A belt's idler turns on an 8 mm pin, 8.03 mm where it is pressed into this piece, which slides 6 mm on the back of an 8 mm web to tension the belt and is then locked; 1,200 are needed a year, all alike. From the pin's axis, two M4 locking screws come through the web at 15.5 to either side, and the belt pulls toward the motor with up to 250 N, 18 mm in front of the web's back. Half of them are drawn away from the motor by an M4 jack screw lying 9 to one side and 4 behind the web's back, and half by an 8 × 10 mm post that stands through the web, 15.5 behind the pin on an M4 screw.

One block serves both ways of tensioning: it has a thread in its end face for the jack screw and a plain 4.5 mm hole for the post's screw. That keeps a single part in stock.

It is milled from 6061-T6 plate, 33 × 44 × 8 mm. The 8 mm gives the pressed pin its grip, and puts the jack screw's thread in the middle of the thickness.

The block is longer behind the pin (21 mm) than ahead of it (12 mm). The belt tries to tip it, with 250 N × 18 mm = 4.5 N m, and its rear edge bears on the web. Over 21 mm the two locking screws then share about 214 N, which is little for M4.

Both locking threads are in the block itself, so nobody has to hold nuts behind the web. A chamfer leads the pin in.

The model, in CadQuery:

```python
"""Idler block."""

import cadquery as cq

PITCH = {3: 0.5, 4: 0.7, 5: 0.8, 6: 1.0, 8: 1.25}
CLEAR = {3: 3.4, 4: 4.5, 5: 5.5, 6: 6.6}
IDLER_U = (-21, 12)
IDLER_HALF = 22
IDLER_T = 8
IDLER_SCREW_V = 15.5
JACK_V, JACK_W = 9, -IDLER_T / 2  # the jack screw's thread: to the side of the pin's axis, and from the web's back
TENSION_POST_U = -15.5
PIN_SEAT = 8


def both(half):
    return -half, half


def tap(start, m, depth):
    """A blind thread, and the tap drill's hole three pitches deeper."""
    drilled = start.circle((m - PITCH[m]) / 2).extrude(depth + 3 * PITCH[m])
    return drilled.union(start.circle(m / 2).extrude(depth))


def lead_in(d, size=0.5):
    return d + 2 * size


def make_idler_block():
    plate = (
        cq.Workplane("XY")
        .moveTo(sum(IDLER_U) / 2, 0)
        .rect(IDLER_U[1] - IDLER_U[0], 2 * IDLER_HALF)
        .extrude(-IDLER_T)
        .edges("|Z")
        .fillet(2)
    )
    plate = (
        plate.faces(">Z")
        .workplane(origin=(0, 0, 0))
        .pushPoints([(0, v) for v in both(IDLER_SCREW_V)])
        .hole(4)
        .pushPoints([(TENSION_POST_U, 0)])
        .hole(CLEAR[4])
        .pushPoints([(0, 0)])
        .cskHole(PIN_SEAT, lead_in(PIN_SEAT), 90)
    )
    jack = cq.Workplane("YZ", origin=(IDLER_U[0], JACK_V, JACK_W))
    return plate.cut(tap(jack, 4, 14.5))


result = make_idler_block()
```
